A gantry runs on two rails that face outward, and its width never comes out exactly equal to the distance between them. On one side, a gap of 0.3 to 0.7 mm, nominally 0.5 mm, is left between each of the two guide blocks and the plate that is screwed to them. This part fills the gap at one block. The block's ground face is 39.3 mm long and 34 mm wide, with M4 threads on a 26 x 26 mm square about its centre. Each block carries about 60 N of the gantry's weight, along the face. Chips and hand sweat reach it. The shop needs 80 a year, in thicknesses chosen at assembly.

The gap differs from machine to machine, so the thickness has to come from stock that is sold in steps. I cut the part by laser from stainless shim sheet. It needs no coating, which would add to the thickness, and tumbling takes off the burr that would otherwise hold the faces apart.

The drawn thickness is the nominal 0.5 mm; the fitter measures and picks between 0.3 and 0.7 mm. The outline covers the block's whole ground face, 39.3 x 34 mm, so the plate can't tip on it. Four 4.5 mm holes let the block's own screws pass and keep the shim in place. The corners are rounded to 2 mm.

The part in build123d (millimetres):

```python
"""Block shim."""

from collections import namedtuple
from build123d import *

CLEARANCE = {2: 2.2, 2.5: 2.7, 3: 3.4, 4: 4.5, 5: 5.5, 6: 6.6}
SHIM = 0.5
Guide = namedtuple("Guide", "w h pitch top gap wide long holes m deep")
BIG_GUIDE = Guide(15, 15, 60, 28, 4.3, 34, 61.4, (26, 26), 4, 5)
DOWN = (Align.CENTER, Align.CENTER, Align.MAX)
CUT = Mode.SUBTRACT


def size(span):
    return abs(span[1] - span[0])


def both(half, centre=0):
    return centre - half, centre + half


def rectangle(u, v, radius=0):
    return [(u[0], v[0], radius), (u[1], v[0], radius), (u[1], v[1], radius), (u[0], v[1], radius)]


def outline(points, cut=(), round_holes=()):
    """A sketch of (u, v) or (u, v, corner radius) points, less further outlines and (u, v, d) holes."""
    with BuildSketch() as sketch:
        for corners, mode in [(points, Mode.ADD), *[(corners, CUT) for corners in cut]]:
            flat = [corner[:2] for corner in corners]
            clockwise = sum(a[0] * b[1] - a[1] * b[0] for a, b in zip(flat, flat[1:] + flat[:1])) < 0
            with BuildSketch(mode=mode) as shape:
                Polygon(*(flat[::-1] if clockwise else flat), align=None)
                for u, v, radius in (corner for corner in corners if corner[2:] and corner[2]):
                    fillet(shape.vertices().sort_by_distance((u, v, 0))[0], radius)
        for u, v, d in round_holes:
            with Locations((u, v)):
                Circle(d / 2, mode=CUT)
    return sketch.sketch


def slab(sketch, axis, span, mode=Mode.ADD):
    """Extrudes a sketch in (y, z) along x, in (x, z) along y or in (x, y) along z."""
    plane = {"x": Plane.YZ.offset(min(span)), "y": Plane.XZ.offset(-max(span)), "z": Plane.XY.offset(min(span))}[axis]
    add(extrude(plane * sketch, amount=size(span), dir=plane.z_dir, mode=Mode.PRIVATE), mode=mode)


def block(x, y, z, mode=Mode.ADD, radius=0, axis="z"):
    u, v, span = {"x": (y, z, x), "y": (x, z, y), "z": (x, y, z)}[axis]
    slab(outline(rectangle(u, v, radius)), axis, span, mode)


def drill(places, d, depth):
    """Holes from each place down along its -z."""
    with Locations(*places):
        Cylinder(d / 2, depth, align=DOWN, mode=CUT)


def corners(u, v, z=0):
    return [Pos(a, b, z) for a in both(u / 2) for b in both(v / 2)]


with BuildPart() as shim:
    block(both(0.32 * BIG_GUIDE.long), both(BIG_GUIDE.wide / 2), (0, SHIM), radius=2)
    drill(corners(*BIG_GUIDE.holes, SHIM), CLEARANCE[BIG_GUIDE.m], SHIM)

result = shim.part
```
